A 199 g cap lamp hangs on a hat's bracket and tilts on this part, which is both yoke and hook.

Datum: the tilt axis, lamp closed; distances run rearward and up.
- Journals 3 mm across stand on hub faces 24.6 mm apart. Disc springs press the part on each face with 105 N and leave it 1.2 mm of the journal's length.
- The cover's raised middle, 24.4 mm wide, reaches 29.5 mm back. Its lower shoulders start 4.5 mm back, 1 mm below the axis. The battery box's back is at 29 mm.
- The bracket takes a flat blade 20 x 1.2 mm, up to 45 mm long, pointing down. Its front plate, on the lamp's side, is 1 to 3 mm thick and must be gripped without play.
- Closed, the beam must dip 20° from the bracket's square.
- Keep within about 50 mm behind the axis: the lamp is 92 mm deep, and 42 mm of that lie ahead of it.
- Outdoors and wet; 100,000 a year.

Blade and journals both ask for 1.2 mm, so the clip is one piece of sheet from a progressive die. Stainless 420 resists the wet and can be hardened to a spring temper, which the grip needs.

Two arms run back beside the cover's middle to a bridge behind it. Their eyes have 3.2 mm holes. From the bridge a neck steps back, and the blade hangs from it, 42.5 mm long and leaning 20° toward the lamp. That lean gives the dip. The tip still stands nearly 5 mm behind the box.

A finger 6 mm wide is cut from the blade's middle. It steps forward into a shoulder that rests on the bracket's edge, then comes back level with the blade's front face. A 3 mm plate opens it with an estimated 50 N. At 25 mm of lever that is nearly 900 MPa, too much for unhardened steel.

All bends have an inside radius of 1.8 mm, 1.5 times the thickness.

The part in FreeCAD (millimetres):

```python
"""Helmet clip."""

import math

import FreeCAD as App
import Part
from FreeCAD import Vector

HUB_X = 12.3
CLIP_T, CLIP_BEND_R, EYE_R, EYE_HOLE = 1.2, 1.8, 4, 3.2
BRIDGE_Y, BRIDGE_TOP, BRIDGE_BOTTOM, ARM_L, ARM_H, TAIL_Y = 33.6, 3, -4, 31.2, 4.7, 30
EYE = [(-EYE_R, ARM_H, 3.9), (-EYE_R, -EYE_R, 3.9), (EYE_R, -EYE_R, 3.3), (EYE_R, 0, 0.6)]  # y, z, radius
ARM = [(ARM_L, BRIDGE_TOP, 0.5), (ARM_L, ARM_H, 0.8), *EYE, (TAIL_Y, 0, 0.6), (TAIL_Y, BRIDGE_BOTTOM, 0.8)]
BLADE_W, BLADE_L, BLADE_ROUND = 20, 42.5, 3.5  # flat blade for the slot of the lamp bracket on a miner's helmet; it points down
DIP = 20  # the blade leans toward the lamp, so that the shut clip dips the beam by so much
NECK_RUNS, NECK_BENDS = (1.5, 11.5, 1.5), (80, -80 - DIP)  # from the bridge to the blade
FINGER_W, FINGER_GAP, FINGER_WINDOW = 6, 1.5, 39.2  # a spring finger is cut from the blade; its shoulder rests on the bracket
FINGER_RUNS, FINGER_BENDS = (0.6, 1.2, 20, 8), (-75, 85, -32)  # it closes on the blade, and pinches brackets 1 to 3 thick with 17 to 50 N


def polar(radius, angle):
    return radius * math.cos(math.radians(angle)), radius * math.sin(math.radians(angle))


def shifted(point, radius, angle):
    dx, dy = polar(radius, angle)
    return point[0] + dx, point[1] + dy


def strip_middle(start, heading, runs, bends, radius):
    """Straight runs, joined by bends of that radius: (point, heading) at the ends of each run and halfway round each bend."""
    at = start
    stations = [(at, heading)]
    for run, bend in zip(runs, (*bends, 0)):
        at = shifted(at, run, heading)
        stations.append((at, heading))
        if bend:
            to_centre = math.copysign(90, bend)
            centre = shifted(at, radius, heading + to_centre)
            for turned in (heading + bend / 2, heading + bend):
                at = shifted(centre, -radius, turned + to_centre)
                stations.append((at, turned))
            heading += bend
    return stations


def bent_strip(start, heading, runs, bends, radius, thickness):
    """The section of a strip: straight runs along its middle, joined by bends of that inside radius."""
    middle = strip_middle(start, heading, runs, bends, radius + thickness / 2)
    left = [Vector(*shifted(point, thickness / 2, angle + 90), 0) for point, angle in middle]
    right = [Vector(*shifted(point, thickness / 2, angle - 90), 0) for point, angle in middle]
    section = []
    at = right[0]
    for side in (left, right[::-1]):
        section += [Part.LineSegment(at, side[0]), Part.LineSegment(side[0], side[1])]
        for i in range(2, len(side), 3):
            section.append(Part.Arc(side[i - 1], side[i], side[i + 1]))
            section.append(Part.LineSegment(side[i + 1], side[i + 2]))
        at = side[-1]
    return Part.Face(Part.Wire([curve.toShape() for curve in section]))


def across(section, width):
    """Stand a flat section up in the YZ plane and extrude it along X, half the width to each side."""
    solid = section.extrude(Vector(0, 0, width))
    solid.Placement = App.Placement(Vector(-width / 2, 0, 0), App.Rotation(Vector(1, 1, 1), 120))
    return solid


def round_end(solid, radius):
    """Round the two corners at the lower end of a plate or strip."""
    end = min(solid.Faces, key=lambda face: face.CenterOfMass.z)
    corners = [edge for edge in end.Edges if abs(edge.Vertexes[0].X - edge.Vertexes[-1].X) < 1e-6]
    return solid.makeFillet(radius, corners)


def plate(width, length, radius):
    """An upright plate that hangs from the origin, with its lower corners rounded."""
    return round_end(Part.makeBox(width, CLIP_T, length, Vector(-width / 2, -CLIP_T / 2, -length)), radius)


def blade():
    """The blade and its spring finger, hanging from their root."""
    finger = across(bent_strip((0, 0), -90, FINGER_RUNS, FINGER_BENDS, CLIP_BEND_R, CLIP_T), FINGER_W)
    finger = round_end(finger, FINGER_GAP)
    window = plate(FINGER_W + 2 * FINGER_GAP, FINGER_WINDOW, FINGER_GAP)
    return plate(BLADE_W, BLADE_L, BLADE_ROUND).cut(window).fuse(finger)


neck = ((BRIDGE_Y + CLIP_T / 2, BRIDGE_BOTTOM), -90, NECK_RUNS, NECK_BENDS)
root = strip_middle(*neck, CLIP_BEND_R + CLIP_T / 2)[-1][0]

# side view of the bridge and the arms
outline = [(BRIDGE_Y + CLIP_T, BRIDGE_TOP), *[(y, z) for y, z, _ in ARM], (BRIDGE_Y + CLIP_T, BRIDGE_BOTTOM)]
outline.append(outline[0])
profile = across(Part.Face(Part.makePolygon([Vector(y, z, 0) for y, z in outline])), 40)
for y, z, radius in ARM:
    corner = min(profile.Edges, key=lambda edge: edge.CenterOfMass.distanceToPoint(Vector(0, y, z)))
    profile = profile.makeFillet(radius, [corner])
profile = profile.cut(Part.makeCylinder(EYE_HOLE / 2, 40, Vector(-20, 0, 0), Vector(1, 0, 0)))

arm_run = BRIDGE_Y - CLIP_BEND_R + 10
clip = (
    bent_strip(
        (-HUB_X - CLIP_T / 2, -10),
        90,
        (arm_run, 2 * (HUB_X - CLIP_BEND_R), arm_run),
        (-90, -90),
        CLIP_BEND_R,
        CLIP_T,
    )
    .extrude(Vector(0, 0, 20))
    .translated(Vector(0, 0, -10))
    .common(profile)
)
clip = clip.fuse(across(bent_strip(*neck, CLIP_BEND_R, CLIP_T), BLADE_W))
clip = clip.fuse(blade().rotated(Vector(0, 0, 0), Vector(1, 0, 0), -DIP).translated(Vector(0, *root)))

result = clip.removeSplitter()
Part.show(result)
```
